The camera head of a pipe crawler rolls endlessly about a fixed spindle. This housing sits in the head's fork and turns with it, holding the bearings and keeping out water at 10 m depth. 300 a year.

Zero is the fork's rear face, positive into the fork:
- Fork: 59 mm bore; four M3 threads on a 73 mm circle, at 45 degrees; rear face 72 x 68 mm.
- Spindle: flange face at -5; 25 mm seal track, then a 20 mm journal.
- Two 6804 bearings (20 x 32 x 7), at 1.5 to 8.5 and 10 to 17. A 1.5 mm spacer parts their inner rings, which are clamped.
- Lip seal 25 x 35 x 4, from -4 to 0.
- A fixed gear, 57.6 mm across, starts at 18.

The head weighs 1.8 kg; take its centre at 75 mm.

The head's weight acts 66 mm ahead of the middle of the bearings, which are 8.5 mm apart: 17.7 x 66 / 8.5 = 137 N on each, plus half the weight on one, a light load. The housing is therefore a short cartridge, turned from 6061, which goes into the fork complete with spindle and gear.

A 1.4 mm rib separates the outer rings. It is 0.1 thinner than the spacer, so clamping the inner rings can't preload the balls. The wall round the bearings is at least 4 mm. The seal sits in a 35 mm seat at the rear.

A spigot of 58.96 mm centres the housing in the fork. Its groove holds a 1.5 mm O-ring in a 1.15 mm gap, a squeeze of 23 %. The flange is milled to a 64 mm square, which gives corners for the screws; at 4 mm thick it clears the spindle's flange by 1 mm. The outer rings' fit still needs its tolerance.

CAD program (build123d, mm):

```python
"""Roll housing, built along the roll axis z; the fork's rear face, the brief's zero, lies at z = 224."""

import math
from functools import cache
from build123d import *

FORK_REAR = 224
CLEAR = {2: 2.4, 2.5: 2.9, 3: 3.4, 4: 4.5, 5: 5.5, 6: 6.6, 8: 9}
X, Y, Z = Vector(1, 0, 0), Vector(0, 1, 0), Vector(0, 0, 1)
CUT = Mode.SUBTRACT
FOOT = (Align.CENTER, Align.CENTER, Align.MIN)


def spot(x, y, z, way=Z):
    """A place on a face; its z points out of the face."""
    return Plane((x, y, z), x_dir=Y if abs(way.X) > 0.99 else X if abs(way.X) < 0.01 else Y, z_dir=way).location


def polar(r, angle):
    return r * math.cos(math.radians(angle)), r * math.sin(math.radians(angle))


def circle_of(pcd, count, z, way=Z, start=0):
    return [spot(*polar(pcd / 2, start + 360 * k / count), z, way) for k in range(count)]


def outline(points, radius=0):
    """A face through corners (x, y) or (x, y, radius)."""
    corners, ends = [Vector(p[0], p[1]) for p in points], []
    for k, p in enumerate(points):
        r, here = p[2] if len(p) > 2 else radius, corners[k]
        back, on = (corners[k - 1] - here).normalized(), (corners[(k + 1) % len(points)] - here).normalized()
        half = math.radians(back.get_angle(on)) / 2
        reach = r / math.tan(half)
        ends.append((here + back * reach, here + (back + on).normalized() * (r / math.sin(half) - r) if r else None, here + on * reach))
    edges = []
    for (a, middle, b), (following, _, _) in zip(ends, ends[1:] + ends[:1]):
        edges += [Edge.make_three_point_arc(a, middle, b)] if middle else []
        edges += [Edge.make_line(b, following)] if (following - b).length > 1e-6 else []
    return Face(Wire(edges))


def oblong(u0, u1, v0, v1, radius=0):
    return outline([(u0, v0), (u1, v0), (u1, v1), (u0, v1)], radius)


def prism(axis, a, b, *faces, mode=Mode.ADD):
    """Extrudes faces from a to b along x (drawn in y, z), y (in x, z) or z (in x, y)."""
    low, high = sorted((a, b))
    plane = {"x": Plane.YZ.offset(low), "y": Plane.XZ.offset(-high), "z": Plane.XY.offset(low)}[axis]
    extrude([plane * face for face in faces], amount=high - low, dir=plane.z_dir, mode=mode)


def turned(points, at=Location(), mode=Mode.ADD):
    """Revolves a profile (radius, z) about z."""
    revolve(at * (Plane.XZ * outline(points)), axis=Axis(at.position, Plane(at).z_dir), mode=mode)


def rounds(places, d, start, end, mode=Mode.ADD):
    """Cylinders from start to end below each place."""
    with Locations(*[place * Pos(0, 0, -end) for place in places]):
        Cylinder(d / 2, end - start, align=FOOT, mode=mode)


def holes(places, d, start, end):
    rounds(places, d, start, end, CUT)


def cones(places, top_d, low_d, start, end):
    with Locations(*[place * Pos(0, 0, -end) for place in places]):
        Cone(low_d / 2, top_d / 2, end - start, align=FOOT, mode=CUT)


def seats(places, d, depth, start=0, lead=0.4):
    """Bored seats with a lead-in."""
    holes(places, d, start, start + depth)
    cones(places, d + 2 * lead, d, start, start + lead)


HOUSING_SCREWS = circle_of(73, 4, FORK_REAR - 4, -Z, 45)


@cache
def make_roll_housing():
    with BuildPart() as housing:
        prism("z", FORK_REAR - 4, FORK_REAR, oblong(-32, 32, -32, 32, 6))
        turned([(0, FORK_REAR), (29.48, FORK_REAR), (29.48, 225.5), (28.35, 225.5), (28.35, 227.5), (29.48, 227.5), (29.48, 228.6), (29.08, 229), (20, 229), (20, 241), (0, 241)])
        holes([spot(0, 0, 241)], 29, 0, 21)
        seats([spot(0, 0, 241)], 32, 7.1)  # 6804; the rib is 0.1 thinner than the spacer of the inner rings
        holes([spot(0, 0, 220, -Z)], 32, 0, 12.5)
        seats([spot(0, 0, 220, -Z)], 35, 5)  # lip seal 25 x 35 x 4
        holes(HOUSING_SCREWS, CLEAR[3], 0, 4)
    return housing.part


result = make_roll_housing()
```
